At each end of a ball-guided carriage the balls must turn back from the loaded row to the return row. The end cap forms the outside of that turn; you design the inside.

Take the centre of the turns as datum, on the carriage's end face. The balls are 3 mm and turn through 180° at a radius of 2.75 mm. Two turns lie one above the other, at heights of ±2.1 mm. The cap leaves a half-round pocket of 1.7 mm radius and 8.2 mm height around the same axis, with a slot 0.7 mm deep at mid-height. The carriage's flat steel face closes the pocket.

Balls pass in grease at about 60 mm/s and only push lightly. A carriage has four such places and the module two carriages, so 16,000 a year.

Since both turns share an axis, one piece can guide both. It is a half-round pin of 1.6 mm radius, 8 mm high, with 0.1 mm of play in its pocket. The steel face holds it in, so it needs no fastening.

Two grooves of 1.63 mm radius run round it at heights of ±2.1. They give a ball 0.13 mm of room and leave a neck of 1.12 mm radius. Three collars remain, about 0.7, 1.9 and 0.7 mm high, which keep the two turns apart and fill the pocket's ends.

Acetal slides well on steel and moulds cleanly at this size, and 16,000 a year pays for the tool. The mould parts on the flat. The gate is on the middle collar, where the pocket's slot has room for its stub.

CAD program (OpenSCAD, mm):

```openscad
// Turn guide.

$fn = 96;

ROW_X = 19;
ROW_Z = 11.5;
ROW_PITCH = 4.2;
RETURN_X = 13.5;
ROWS = [ROW_Z - ROW_PITCH / 2, ROW_Z + ROW_PITCH / 2];
TURN_R = (ROW_X - RETURN_X) / 2;
CHANNEL_D = 3.26;
GUIDE_R = 1.6;
GUIDE_H = 8;

module guide() {
    rotate_extrude(angle = 180)
        difference() {
            translate([0, -GUIDE_H / 2])
                square([GUIDE_R, GUIDE_H]);
            for (z = ROWS)
                translate([TURN_R, z - ROW_Z])
                    circle(d = CHANNEL_D);
        }
}

guide();
```
